The helmsman's mate should be able to read how high an outboard lift stands. The scale goes on the flat aluminium face of the moving plate. A fixed pointer, 16 mm wide, stands in front of it, its tip 2.8 mm off the plate.

Take the point opposite the pointer with the plate lowered as zero. The plate then rises 152.4 mm, so the pointer passes down the scale. Leave at least 1.5 mm between scale and pointer. The face is free from 28 mm above zero to 187 mm below it, and 25 mm wide. Readings in half-inch steps are what boaters expect. The plate must not be drilled for it. It gets sun, salt spray and the odd scrub. 1,500 a year.

A painted scale would wear, so the marks are cut into the metal. I use 0.8 mm 5052 aluminium sheet, anodised dark grey first, then engraved and cut out by laser. The marks go through the coat and show as light bare metal; anodised afterwards, they would be as dark as the rest. 5052 stands salt spray bare. Stuck on with adhesive, it leaves 2 mm to the pointer.

The strip is 19 mm wide and 173.4 mm long: the full 152.4 mm of travel plus 10.5 mm beyond the first and last marks. Thirteen marks stand 12.7 mm apart, one for each half inch. They alternate between 11 and 6 mm long, so whole inches stand out without figures. Each is 1 mm wide and 0.3 mm deep, which leaves 0.5 mm of metal beneath.

The model, in CadQuery:

```python
"""Height scale. The zero tick lies on y = 0."""

import cadquery as cq

STROKE = 152.4
SCALE_W = 19
SCALE_T = 0.8
SCALE_END = 10.5
TICK_STEP, TICK_L, TICK_W, TICK_DEPTH = 12.7, (11, 6), 1, 0.3
TICKS = [(-k * TICK_STEP, TICK_L[k % 2]) for k in range(round(STROKE / TICK_STEP) + 1)]

plate = cq.Workplane("XY", origin=(0, -STROKE / 2, 0)).box(
    SCALE_W, STROKE + 2 * SCALE_END, SCALE_T, centered=(True, True, False)
)

for y, length in TICKS:
    tick = cq.Workplane("XY", origin=(1 - SCALE_W / 2, y, SCALE_T - TICK_DEPTH)).box(
        length, TICK_W, TICK_DEPTH, centered=(False, True, False)
    )
    plate = plate.cut(tick)

result = plate
```
